Beside each battery doorway of a robot, a post carries a hinge or latch fitting at two heights and the edge of a sheet-metal flank. It stands against a wall that is screwed to it with M6 at 25, 175 and 335 mm above its foot. On its outer face, at right angles to the wall, fittings use M6 screws 27 mm from the wall at heights 15, 45, 267 and 297 mm, and the flank uses M6 at 34 mm from the wall, heights 73, 247 and 320 mm; a lamp plate may use the upper fitting's holes from behind. Each latch pulls outward with 1 kN. The post gets wet, and 160 a year go to left and right sides alike.

All the faces are flat and at right angles, so a length of flat bar is nearly the finished part. I take 50 × 20 mm in 6061-T6, sawn to 355 mm, which leaves at least 15 mm beyond the end screws. The loads are small: 2 kN from two latches goes into three M6 screws.

The three wall screws enter the narrow face in threads 16 mm deep. The seven outer holes are tapped right through the 20 mm. This does two jobs. The same post fits left or right, since either broad face can point outward. And the lamp plate can be screwed on from behind, into the other end of the fitting's threads.

The wall threads stop short of the crossing holes, which start 24 mm from the wall.

Sawing and one tapping jig are all it needs. It is anodised against the wet.

CAD program (CadQuery, mm):

```python
"""Door post, drawn where it stands on the robot: the wall's face is y = 178, the foot z = 495 and the outer face x = 502."""

import math
import cadquery as cq

TUB_Y = 178
HULL_TAP = 16  # depth of the M6 threads for the wall's screws
POST_X, POST_Y, POST_Z, POST_SCREW_Z = (482, 502), 228, (495, 850), (520, 670, 830)  # door posts
FLANK_SCREWS = [(212, z) for z in (568, 742, 815)]
FITTING_Z = (525, 777)
FITTING_SCREWS = [(205, -15), (205, 15)]
PITCH = {3: 0.5, 4: 0.7, 5: 0.8, 6: 1, 8: 1.25, 10: 1.5, 12: 1.75, 16: 1.5, 20: 2.5, 25: 1.5, 40: 1.5}
TAP_DRILL = {3: 2.5, 4: 3.3, 5: 4.2, 6: 5, 8: 6.8, 10: 8.5, 12: 10.2, 16: 14.5, 20: 17.5, 25: 23.5}


def tan(degrees):
    return math.tan(math.radians(degrees))


def tap_room(m, depth):
    """Blind thread along +y from the origin, drilled three pitches deeper."""
    r = TAP_DRILL[m] / 2
    bottom = depth + 3 * PITCH[m]
    return (
        cq.Workplane("XY")
        .polyline([(0, 0), (m / 2, 0), (m / 2, depth), (r, depth), (r, bottom), (0, bottom + r / tan(59))])
        .close()
        .revolve(360, (0, 0, 0), (0, 1, 0))
    )


def make_door_post():
    screws = FLANK_SCREWS + [(y, z + dz) for z in FITTING_Z for y, dz in FITTING_SCREWS]
    post = (
        cq.Workplane("XY", origin=(POST_X[0], TUB_Y, POST_Z[0]))
        .box(POST_X[1] - POST_X[0], POST_Y - TUB_Y, POST_Z[1] - POST_Z[0], centered=False)
        .copyWorkplane(cq.Workplane("YZ", origin=(POST_X[1], 0, 0)))
        .pushPoints(screws)
        .hole(6)
    )
    room = tap_room(6, HULL_TAP)
    for z in POST_SCREW_Z:
        post = post.cut(room.translate((sum(POST_X) / 2, TUB_Y, z)))
    return post


result = make_door_post()
```
